Design the cross member that joins the two fixed legs of an 8 m animatronic dinosaur and carries its rocking body.

Datum: centre plane and hip line; x to the left, y to the rear, heights above the pad.
- Leg pipes of 88.9 mm arrive from below at x = +390 and −385, height 1,770.
- Two 80 mm square bearing posts stand at x = ±185 from height 1,850.
- 30 mm square posts for the thighs stand at x = ±448, also from 1,850.
- A bracket 60 wide and 80 high butts on the front at x = +20, y = −80.
- Two upright 6 mm plates for the balance springs, at x = ±119, join its underside and rear face.
- Three cables (15, 15 and 8 mm) enter from the front at x = −245 and go down the right leg.
- The left thigh's covering passes close to the end and slants inward to the rear by about 15°.
- Load: 2.9 kN down and 2.96 kN m about x, possibly all into one leg.
- Outdoors; 30 a year.

Most of the load is twist, since the weight hangs ahead of the hips and the legs stand off to the sides. That calls for a closed section. A 160 × 80 × 5 tube in S355, laid flat, fits the 80 mm between legs and posts. Twist gives 2.96 kN m / (2 × 155 × 75 × 5 mm³) = 25 MPa. Bending adds 2.9 kN × 0.39 m / 63,500 mm³ = 18 MPa.

It is sawn to 930 mm on its centre line, which carries the thigh posts at both ends. The right end is square. The left is cut at 15°, so its rear corner keeps out of the thigh's covering.

There are three 40 mm holes. One in the front wall at x = −245 and one over the right leg pass the cables. The one over the left leg lets air and zinc through when the welded frame is galvanised.

CAD program (CadQuery, mm):

```python
"""Hip bridge, drawn on end: the origin is the middle of its right end, z runs to the left, x to the rear and y up."""

import math
import cadquery as cq

CABLE_HOLE, BRIDGE_WALL = 40, 5
BRIDGE_HALF, CABLE_X = 465, -245
LEFT_LEG_X, RIGHT_LEG_X = 390, -385
WIDTH, HEIGHT = 160, 80
LENGTH = 2 * BRIDGE_HALF
END_RISE = WIDTH / 2 * math.tan(math.radians(15))

# Stock with its left end sawn at 15 degrees
bar = (
    cq.Workplane("XZ")
    .polyline([
        (-WIDTH / 2, 0),
        (WIDTH / 2, 0),
        (WIDTH / 2, LENGTH - END_RISE),
        (-WIDTH / 2, LENGTH + END_RISE),
    ])
    .close()
    .extrude(HEIGHT / 2, both=True)
    .edges("|Z")
    .fillet(2 * BRIDGE_WALL)
)
bore = (
    cq.Workplane("XY")
    .workplane(offset=-50)
    .rect(WIDTH - 2 * BRIDGE_WALL, HEIGHT - 2 * BRIDGE_WALL)
    .extrude(LENGTH + 150)
    .edges("|Z")
    .fillet(BRIDGE_WALL)
)

# Cable holes, each through one wall: one in front, two underneath for the legs
front_hole = (
    cq.Workplane("YZ", origin=(-WIDTH / 2 - 1, 0, 0))
    .center(0, BRIDGE_HALF + CABLE_X)
    .circle(CABLE_HOLE / 2)
    .extrude(10)
)
leg_holes = (
    cq.Workplane("XZ", origin=(0, -HEIGHT / 2 - 1, 0))
    .pushPoints([(0, BRIDGE_HALF + x) for x in (LEFT_LEG_X, RIGHT_LEG_X)])
    .circle(CABLE_HOLE / 2)
    .extrude(-10)
)

result = bar.cut(bore).cut(front_hole).cut(leg_holes)
```
